This is the arm between a small quadcopter's hub and one rotor. Pupils fit it by hand and fasten their own parts along it at 10 mm pitch.

Datum: the axis of the innermost fixing, on the hub's seat.
- At 0 and 10 mm, 7.85 mm studs rise 3.9 mm from the seat. Above the first, a 5.2 mm boss continues. A 7.7 mm foot presses down there at a height of 5.5 mm.
- At 10 mm, two prongs, 3 mm wide, stand opposite each other across the arm. They measure 6.4 mm over both, with 7.3 mm barbs, and hook over a face at the same height.
- At 100 mm, the motor holder's peg enters from above: 7.8 mm at its mouth, then 6.44 mm. Its barbs hook under a face 5.5 mm below the arm's top. Its four 2 mm slits lie at 45 degrees to the arm and must fix its direction.
- The hub leaves 10.1 mm of width. Behind the first stud its wall curves round the arm's end, 5.05 mm from the stud's axis.
- Knock at 100 mm: 10 N sideways or 5 N up.
- Mass: 6 g at most. Yearly need: 80,000.

Both ends need a ledge inside a hole, one gripped from above and one from below. I put the same ledge at mid-height in all eleven holes, so the arm fits either way up and either way round. With a 1.2 mm ledge, the two 5.5 mm grips give the height: 5.5 + 5.5 - 1.2 = 9.8 mm.

The ledge's bore is 6.5 mm, which passes prongs and peg. Four teeth, 1 mm wide, enter the peg's slits. Their tips lie on 5.6 mm and clear the boss. At 45 degrees they leave 3.25 mm between them, where the 3 mm prongs pass.

At 80,000 a year the arm is injection moulded in ABS, with core pins from both faces that meet at the ledges. Holes of 7.8 mm in a width of 9.9 leave walls of about 1 mm. The upward knock gives 5 x 90 = 450 N mm at the second hole; over 31 mm³ that is 14.5 MPa, a third of yield. Triangular corings between the holes keep the walls round them near 1 mm and the mass near 5 g; only the webs where two holes come closest stay thicker, at 2.2 mm.

CAD program (CadQuery, mm):

```python
"""Beam, drawn about its centre: the brief's datum lies at x = -50, z = -4.9."""

from math import radians, tan
import cadquery as cq

DRAFT = 0.6
PITCH = 10
HOLES = 11
BEAM_W = 9.9
BEAM_H = 9.8
HOLE_D = 7.8
HOLE_CHAMFER = 0.3
BEAD_D = 6.5  # ledge in the middle of each hole, for a post's foot or a peg's barbs
BEAD_T = 1.2
TOOTH_W = 1  # four teeth on the bead key a peg by its slits
TOOTH_TIP_D = 5.6
TOOTH_ANGLE = 45
CORING_W = 3
CORING_Y = (1.7, 3.9)  # apex and base of the triangular corings
CORING_R = 0.3
BEAM_L = PITCH * (HOLES - 1)


def lean(height, angle=DRAFT):
    """How far a drafted face leans over that height."""
    return height * tan(radians(angle))


def turned(points):
    """A solid of revolution about z from (radius, z) corners."""
    return cq.Workplane("XZ").polyline(points).close().revolve(360, (0, 0, 0), (0, 1, 0))


half = BEAM_H / 2
mouth = HOLE_D / 2 + lean(half - HOLE_CHAMFER - BEAD_T / 2)
counterbore = turned([(0, BEAD_T / 2), (HOLE_D / 2, BEAD_T / 2), (mouth, half - HOLE_CHAMFER), (mouth + lean(HOLE_CHAMFER, 30), half), (0, half)])
bore = (
    cq.Workplane("XY")
    .circle(BEAD_D / 2)
    .extrude(BEAD_T / 2)
    .polarArray(TOOTH_TIP_D / 2 + TOOTH_W / 2, TOOTH_ANGLE, 360, 4)
    .rect(TOOTH_W, TOOTH_W)
    .cutBlind(BEAD_T / 2)
    .union(counterbore)
)
corner = (
    cq.Sketch()
    .polygon([(0, CORING_Y[0]), (CORING_W / 2, CORING_Y[1]), (-CORING_W / 2, CORING_Y[1]), (0, CORING_Y[0])])
    .vertices()
    .fillet(CORING_R)
)
coring = (
    cq.Workplane("XY")
    .workplane(offset=half)
    .placeSketch(corner)
    .extrude(-half, taper=DRAFT)
    .mirror("XZ", union=True)
)
bores = cq.Workplane("XY").rarray(PITCH, 1, HOLES, 1).eachpoint(lambda loc: bore.val().moved(loc))
corings = cq.Workplane("XY").rarray(PITCH, 1, HOLES - 1, 1).eachpoint(lambda loc: coring.val().moved(loc))
beam = (
    cq.Workplane("XY")
    .slot2D(BEAM_L + BEAM_W, BEAM_W)
    .extrude(half, taper=DRAFT)
    .cut(bores)
    .cut(corings)
    .mirror("XY", union=True)
)

result = beam
```
